- Closes the front of a robot's wrist: it clamps the tool flange's bearing and holds the seal against spatter and dust.
- Datum: the housing's front face, 118 in diameter, and the flange's axis.
- The bearing's outer ring, 100 in diameter and 84.65 inside, lies 1.9 to 2.2 below that face, depending on a shim. It must be clamped at either end of this range.
- Threads: eight M3 on a 109 circle, in pairs at 10° either side of each diagonal.
- The turning flange has a collar 78 in diameter that ends 4 in front of the face; beyond it the flange is 70, up to the tool's face at 34.
- Seal: 70 × 90 × 10, changed from the front.
- Worst tilting moment on the bearing: 56 N m.
- 400 a year.

The cap has to press on the bearing and never on the housing. Its spigot is 2.5 long, so with the ring 1.9 to 2.2 down a gap of 0.3 to 0.6 stays under the flange, and all the screws' force goes into the ring.

The spigot is 100 outside and 91 inside, and so touches only the outer ring. The relief behind it also clears the 78 collar. A shoulder bored to 82 follows, then the seal's seat, 90 in diameter and 10.5 deep, open to the front. The barrel there is 100 across and ends 26 from the housing, 8 short of the tool's face.

The flange is 5.5 thick and matches the housing's 118. At 56 N m the most loaded M3 sees 4 × 56 / (8 × 0.109) = 257 N, against about 2 kN of preload.

Every surface is round, so it is turned from thick-walled 6061 tube in two chuckings, then drilled in a jig and painted. Aluminium keeps weight off the end of the arm.

The model, in FreeCAD:

```python
"""Wrist cap. z runs along the flange's axis toward the tool, from the wrist's centre; the housing's front face lies at z = 66."""

import math
import FreeCAD as App
import Part
from FreeCAD import Vector

CLEAR = {3: 3.4, 4: 4.5, 5: 5.5, 6: 6.6, 8: 9, 10: 11, 12: 13.5, 14: 15.5, 16: 18, 20: 22}
LEAD = 0.6  # lead-in chamfer of seats and spigots
PLAY = 0.04  # a spigot is so much under its bore


def polar(r, degrees):
    return r * math.cos(math.radians(degrees)), r * math.sin(math.radians(degrees))


def ring(pcd, count, start=0):
    return [polar(pcd / 2, start + 360 * k / count) for k in range(count)]


def turned(*profile):
    """Revolves a profile of (radius, z) corners about the z axis."""
    points = [Vector(r, 0, z) for r, z in profile]
    face = Part.Face(Part.makePolygon(points + points[:1]))
    return face.revolve(Vector(0, 0, 0), Vector(0, 0, 1), 360)


def shaft_end(d, z, toward):
    """Two profile corners: the chamfered end of a diameter that lies toward +z or -z of z, from the face to the flank."""
    return [(d / 2 - LEAD, z), (d / 2, z + toward * LEAD)]


WRIST_RIM_R = 59
WRIST_FRONT = 66
J6_BEARING = (70, 100, 13)
J6_SEAL = (70, 90, 10)
CAP_PCD, CAP_R, CAP_FRONT, CAP_SPIGOT = 109, 50, 92, 2
CAP_SCREWS = ring(CAP_PCD, 4, 35) + ring(CAP_PCD, 4, 55)  # in pairs
CAP_GAP = 0.5  # the cap stands so far off the housing: with the thinnest mesh shim 0.3 is left, and it still clamps the bearing
CAP_T = 6
CAP_HOLES = [Part.makeCylinder(CLEAR[3] / 2, CAP_T + 1, Vector(x, y, WRIST_FRONT)) for x, y in CAP_SCREWS]


def cap_profile():
    back, seat, floor = WRIST_FRONT - CAP_SPIGOT, J6_SEAL[1] / 2, CAP_FRONT - J6_SEAL[2] - 0.5
    return [(45.5, back), *shaft_end(J6_BEARING[1] - PLAY, back, 1), ((J6_BEARING[1] - PLAY) / 2, WRIST_FRONT + CAP_GAP), (WRIST_RIM_R, WRIST_FRONT + CAP_GAP), *shaft_end(2 * WRIST_RIM_R, WRIST_FRONT + CAP_T, -1)[::-1],
            (CAP_R, WRIST_FRONT + CAP_T), (CAP_R, CAP_FRONT - 1.5), (CAP_R - 1.5, CAP_FRONT), (seat + LEAD, CAP_FRONT), (seat, CAP_FRONT - LEAD), (seat, floor), (41, floor), (41, back + 8), (45.5, back + 8)]


cap = turned(*cap_profile())
cap = cap.cut(CAP_HOLES)

result = cap
Part.show(result)
```
